- Job: keep dust and splashes (IP54) out of a steel control box, between its hinged lid and the rim of its body.
- Datum: centre of the lid's inside face.
- Lid: flat over 152.4 x 203.2 mm; beyond that, bends rise into skirts whose inside faces are 155.4 x 206.2 mm apart. The seal stays with the lid when it opens.
- Body rim: 1.5 mm wide steel edge on a centred rectangle of 141.9 x 192.7 mm, measured on its centreline. With the lid shut it stands 4 mm from the lid's inside face; allow 0.5 mm either way.
- Parts on the lid's inside face lie within the middle 110 x 166 mm.
- Closing force: about 170 N in all (estimate).
- Air up to 40 °C; the hottest part of the lid reaches about 80 °C (estimate).
- The lid is opened for set-up and service.
- Quantity: 1,200 a year.

A 1.5 mm steel edge must sink into this seal all the way round, and the gap left for it is 4 mm. Closed-cell foam suits that: it yields under a light closing force, and water cannot soak through it as through open cells. The grade's recovery after time at 80 °C is still to be tested.

The foam is 6 mm thick, so the rim squeezes it by 2 mm, a third. If the gap is 0.5 mm out, the squeeze is still 1.5 to 2.5 mm, or 25 to 42%.

The band is 10 mm wide and centred on the rim, which leaves 4.25 mm of foam on each side of the edge for misalignment. Its outside, 151.9 x 202.7 mm, stops 0.25 mm short of the lid's bends, so the whole band can be glued to flat metal.

A steel-rule die cuts the frame in one piece from sheet. Strips would need joints, and each joint is a possible leak.

CAD program (build123d, mm):

```python
"""Gasket."""

from build123d import *

WIDTH = 152.4
LENGTH = 203.2
WALL = 1.5
NECK = 4.5
GASKET_T = 6
GASKET_W = 10
GASKET_R = 3
SEAL_W, SEAL_L = WIDTH - 2 * NECK - WALL, LENGTH - 2 * NECK - WALL

with BuildPart() as part:
    with BuildSketch():
        RectangleRounded(SEAL_W + GASKET_W, SEAL_L + GASKET_W, GASKET_R)
        RectangleRounded(SEAL_W - GASKET_W, SEAL_L - GASKET_W, GASKET_R, mode=Mode.SUBTRACT)
    extrude(amount=GASKET_T)

result = part.part
```
